Behind the head of a small steel bench-press figure stands a barbell rack with two of these, 120 a year.

Heights are from the shelf. Each one stands in a 6.3 mm hole through a flat strip 3 mm thick that lies on the shelf. A short 6 mm stub is joined to its front, centred at 84 mm. The stub rises forwards at 30 degrees from vertical and is 17 mm long. Together the two must look like a fork that could take a 6 mm bar.

The top should end between 100 and 120 mm up. Someone may hold the figure by its body and push the top with 50 N in any direction; it must not stay bent. Dry room, bare hands.

The 6.3 mm hole calls for 6 mm rod. The push then chooses the steel: 50 N at 107 mm above the strip gives 5.35 Nm, and on 21.2 mm³ that is 252 MPa. S235 would stay bent, so the rod is S355, with a margin of 1.4.

The stem is straight for 88 mm, which gives all but the top 2 mm of the stub's joint an upright face. Above that the rod bends back by 20° and runs on for 18 mm. Leaning away from the stub, it opens the fork to about 9 mm at the stub's tip, enough for a 6 mm bar. The top ends 110 mm up.

The bend has a radius of 12 mm on the rod's axis, twice its diameter, which is easy to bend cold. With one bend in one plane, left and right are the same piece. It is sawn, bent and tumbled to clear the burrs.

The part in FreeCAD (millimetres):

```python
"""Upright."""

import math

import FreeCAD as App
import Part
from FreeCAD import Vector

ROD_D = 6  # bar and rack
UPRIGHT_L = 88
PRONG_L = 18
PRONG_LEAN = 20
PRONG_R = 12

lean = math.radians(PRONG_LEAN)


def bend_point(angle):
    """Point on the bend, at an angle from its start."""
    return Vector(
        0,
        PRONG_R * (1 - math.cos(angle)),
        UPRIGHT_L + PRONG_R * math.sin(angle),
    )


bend_start = Vector(0, 0, UPRIGHT_L)
bend_end = bend_point(lean)
tip = bend_end + Vector(0, PRONG_L * math.sin(lean), PRONG_L * math.cos(lean))

path = Part.Wire([
    Part.makeLine(Vector(0, 0, 0), bend_start),
    Part.Arc(bend_start, bend_point(lean / 2), bend_end).toShape(),
    Part.makeLine(bend_end, tip),
])

profile = Part.Wire([Part.makeCircle(ROD_D / 2)])
upright = path.makePipeShell([profile], True, False)

result = upright
Part.show(result)
```
